- Emergency stop on top of a robotic mower; a hand or foot anywhere on it must work.
- Datum: middle of the key's opening, on the lid's flat top; y rearward, z up, in mm.
- Lid: open cradles 3.2 wide at x ±21.8, y −44, for a 4.6 pin at z 8.2. Ridges at y −19 (top z 5.9; three pieces 13 wide at x 0 and ±27, with gaps for the arms' ribs) and y +20 (top z 2.6) take the blow after 5° of swing.
- Deck: opening 83 × 44, underside z 10.5 round it; it holds the key down. Over the cradles the underside is at z 14; two fingers there, at x ±21.8, y −44, reach down to z 10.65 and shut the cradles, as a press behind the springs lifts the shaft.
- Springs: two, 12 across, at x ±28; 21.4 long and 4.4 N each with the key up.
- Magnets: two, 6 × 3, at x ±12, y +11, lower faces z 5.6 with the key up.
- Load: 250 N downward.
- Sun and rain; must be seen at once.
- 60,000 a year.

A key on a central plunger can jam when a corner is pressed. This one swings on two arms, each 15 mm wide, that end in a common shaft 50 mm long, so both magnets always move together. They sit on posts behind the middle, where the swing is larger: 55 × sin 5° = 4.8 mm.

The body is 80 × 41 mm with a 2.6 mm roof and walls. Both long walls land on the lid's ridges, so the 250 N goes into the lid and spares the arms. Ribs run along each arm and on under the roof.

Tabs at the two ends catch under the deck and hold the key against its springs. Crosses under the roof centre the coils.

ASA moulded in red keeps its colour in sunlight without paint. The mould parts at the key's foot, and the gate is on a tab that the deck hides.

CAD program (FreeCAD, mm):

```python
"""Stop key. x and y start at its middle; z counts from the ground, so the lid's flat top, the brief's z 0, is at 236."""

import math
import FreeCAD as App
import Part
from FreeCAD import Vector

KEY_Y = -106
KEY_LEVER = 44
COVER_WALL = 2.5
CONSOLE_Z = 249
KEY_W, KEY_L, KEY_TOP, KEY_FOOT, KEY_WALL = 80, 41, 260, 244.2, 2.6
KEY_ARM_X, KEY_ARM_W = 12, 15
KEY_SHAFT = (4.6, 50)
KEY_MAGNET_Z = 241.6
KEY_SPRINGS, KEY_MAGNETS = [(28, KEY_Y), (-28, KEY_Y)], [(KEY_ARM_X, KEY_Y + 11), (-KEY_ARM_X, KEY_Y + 11)]


def slope(degrees):
    return math.tan(math.radians(degrees))


def outline(w, l, r, z, inset=0):
    """A closed wire around a rectangle w x l with corner radius r, moved inward by inset."""
    x, y = w / 2 - inset, l / 2 - inset
    if not r:
        return Part.makePolygon([Vector(-x, -y, z), Vector(x, -y, z), Vector(x, y, z), Vector(-x, y, z), Vector(-x, -y, z)])
    r -= inset
    u, v, up = x - r, y - r, Vector(0, 0, 1)
    return Part.Wire([
        Part.makeLine(Vector(-u, -y, z), Vector(u, -y, z)),
        Part.makeCircle(r, Vector(u, -v, z), up, 270, 360),
        Part.makeLine(Vector(x, -v, z), Vector(x, v, z)),
        Part.makeCircle(r, Vector(u, v, z), up, 0, 90),
        Part.makeLine(Vector(u, y, z), Vector(-u, y, z)),
        Part.makeCircle(r, Vector(-u, v, z), up, 90, 180),
        Part.makeLine(Vector(-x, v, z), Vector(-x, -v, z)),
        Part.makeCircle(r, Vector(-u, -v, z), up, 180, 270),
    ])


def pad(w, l, r, z0, z1, draft=1, inset=0):
    """A block w x l with corner radius r at z0, narrowing toward z1."""
    foot = outline(w, l, r, z0, inset)
    if not draft:
        return Part.Face(foot).extrude(Vector(0, 0, z1 - z0))
    return Part.makeLoft([foot, outline(w, l, r, z1, inset + abs(z1 - z0) * slope(draft))], True, True)


def level(edges, z):
    """The edges that lie flat at that height."""
    return [e for e in edges if all(abs(v.Z - z) < 0.01 for v in e.Vertexes)]


def spring_seat(z0, z1):
    """A cross that centres one end of a key spring."""
    return pad(10, 1.8, 0, z0, z1).fuse(pad(1.8, 10, 0, z0, z1))


def magnet_rib(x, y, top):
    """A rib along the arm and under the key up to the magnet, narrowing downward."""
    low = 1.7 / 2 - (KEY_FOOT - KEY_MAGNET_Z) * slope(0.6)
    high = 1.7 / 2 + (top - KEY_FOOT) * slope(0.6)
    start = -KEY_LEVER - 1
    section = Part.makePolygon([
        Vector(x - low, start, KEY_MAGNET_Z),
        Vector(x + low, start, KEY_MAGNET_Z),
        Vector(x + high, start, top),
        Vector(x - high, start, top),
        Vector(x - low, start, KEY_MAGNET_Z),
    ])
    tip = -KEY_LEVER + (KEY_FOOT - KEY_MAGNET_Z) * slope(0.6)
    back = -KEY_L / 2 + 1.5
    side = Part.makePolygon([
        Vector(x - 2, tip, KEY_MAGNET_Z),
        Vector(x - 2, y, KEY_MAGNET_Z),
        Vector(x - 2, y, top),
        Vector(x - 2, back, top),
        Vector(x - 2, back, KEY_FOOT),
        Vector(x - 2, -KEY_LEVER, KEY_FOOT),
        Vector(x - 2, tip, KEY_MAGNET_Z),
    ])
    bar = Part.Face(section).extrude(Vector(0, y - start + 1, 0))
    return bar.common(Part.Face(side).extrude(Vector(4, 0, 0)))


def make_stop_key():
    """Two ribbed arms lead to its hinge, so it can't cock; the tabs at its ends stop under the deck."""
    under, (shaft_d, shaft_l), magnets = KEY_TOP - KEY_WALL, KEY_SHAFT, [(x, y - KEY_Y) for x, y in KEY_MAGNETS]
    key = pad(KEY_W, KEY_L, 6, KEY_FOOT, KEY_TOP, 1.5)
    key = key.makeChamfer(2, level(key.Edges, KEY_TOP))
    tabs = pad(KEY_W + 9, 18, 1, KEY_FOOT, CONSOLE_Z - COVER_WALL, 0)
    arms = [
        Part.makeBox(KEY_ARM_W, KEY_LEVER, 2, Vector(x - KEY_ARM_W / 2, -KEY_LEVER, KEY_FOOT))
        for x in (KEY_ARM_X, -KEY_ARM_X)
    ]
    key = key.fuse([tabs] + arms).removeSplitter()
    key = key.cut(pad(KEY_W, KEY_L, 6, KEY_FOOT, under, 1.5, KEY_WALL))
    key = key.makeFillet(KEY_WALL / 2, level(key.Edges, under))

    shaft = Part.makeCylinder(shaft_d / 2, shaft_l, Vector(-shaft_l / 2, -KEY_LEVER, KEY_FOOT), Vector(1, 0, 0))
    key = key.fuse(shaft)

    ribs, posts, holes = [], [], []
    for x, y in magnets:
        ribs.append(magnet_rib(x, y, under + 0.3))
        foot = Vector(x, y, KEY_MAGNET_Z)
        high = under + 1 - KEY_MAGNET_Z
        post = Part.makeCone(9.4 / 2 - high * slope(0.5), 9.4 / 2, high, foot)
        # the post's seam lies inside the rib
        posts.append(post.rotated(foot, Vector(0, 0, 1), -90))
        holes.append(Part.makeCylinder(6.1 / 2, 3, foot))
        deep = under - KEY_MAGNET_Z
        holes.append(Part.makeCone(4.8 / 2, 4.8 / 2 - deep * slope(0.5), deep, foot))
    key = key.fuse(ribs).removeSplitter()
    key = key.fuse(posts).removeSplitter()
    for hole in holes:
        key = key.cut(hole)

    seats = [spring_seat(under + 1, under - 5).translated(Vector(x, 0, 0)) for x, _ in KEY_SPRINGS]
    return key.fuse(seats).removeSplitter()


result = make_stop_key()
Part.show(result)
```
